- Job: takes charging current from a dock's sprung contact, on the outside rear of a patrol robot.
- Current and voltage: 15 A at 43.8 V.
- The robot parks within 40 mm either side of centre; the contact must still land.
- Neighbours of the same kind lie parallel, 17 mm apart centre to centre.
- Behind it is an insulating carrier, 160 mm long and 10 thick, with a 0.8 mm squeezed gasket. From the strip's middle, the carrier has 4.5 mm holes 45 mm to each side.
- At the middle, a copper sleeve of 8 mm outside and 4.3 bore comes through the carrier and brings the current from behind.
- Nothing may stand proud of the front, where the contact wipes.
- Rain, dust, -20 to 55 °C. Yearly need: 300.

A contact that may land 40 mm off centre needs a long target, so the strip is 120 mm long and leaves 20 mm beyond the worst landing. It is 10 mm wide, which keeps 7 mm of air to the next strip at the 17 mm pitch.

It is sawn from copper bar. Three M4 threads, in the middle and 45 mm to each side, let every screw come from behind, so the front stays free of heads. The 6 mm thickness gives those threads about 5 mm of grip. They run right through, so a contact must bridge a 4 mm hole. The middle screw pulls the strip straight onto the copper sleeve, metal to metal.

The narrowest section, at a thread, is (10 - 4) × 6 = 36 mm². At 15 A that is 0.4 A/mm², so heating is no concern. Nickel plating, 10 µm thick, keeps the wiped face from tarnishing outdoors.

The part in CadQuery (millimetres):

```python
"""Charge strip."""

import cadquery as cq

STRIP = (120, 10, 6)
STRIP_SCREW_X = 45

strip = (
    cq.Workplane("XY")
    .box(*STRIP, centered=(True, True, False))
    .faces(">Z")
    .workplane(origin=(0, 0, STRIP[2]))
    .pushPoints([(a * STRIP_SCREW_X, 0) for a in (1, 0, -1)])
    .hole(4)
)

result = strip
```
